- A cushion that ends the travel of a small robot arm before metal meets metal. One type serves two places.
- Place one, on a link: it lands flat on a plain steel ring face between radii of 12 and 19.9 mm, centred at 14.6 mm. The gap from seat to face is 1.5 mm at the stop angle. The seat can be cut to suit.
- Place two, on a barrel 42 mm across and 13 mm long: a flat 9 mm wide, 0.5 mm deep. A tool swings against it.
- Loads, brief and rare: 245 N in place one, 69 N in place two.
- Fixed without screws, for which there is no room.
- Dry indoor air, wiped down at times.
- 60 a year.

A plain rectangle of sheet does both jobs, so one EPDM pad, 10 × 4 × 1.5 mm, is laser-cut and bonded on. At 60 a year a cutting die is not worth making.

The thickness fills the 1.5 mm gap, and on the barrel it leaves about 1 mm standing out beyond the round.

Across the ring face the pad is 4 mm wide and covers radii from 12.6 mm at its middle to 17.3 mm at its corners, which is within the radii of the plain face. Its 10 mm length also fits the 13 mm barrel.

The weak point is pressure. 245 N on 40 mm² is 6 MPa, which will squeeze the rubber hard; on the barrel it is 1.7 MPa if the tool lands flat. Whether the pad recovers after such a knock, and whether the bond holds, has to be tested.

The part in CadQuery (millimetres):

```python
"""Stop pad."""

import cadquery as cq

STOP_PAD_L = 10
STOP_PAD_W = 4
STOP_PAD_T = 1.5

result = cq.Workplane("XY").rect(STOP_PAD_L, STOP_PAD_W).extrude(STOP_PAD_T)
```
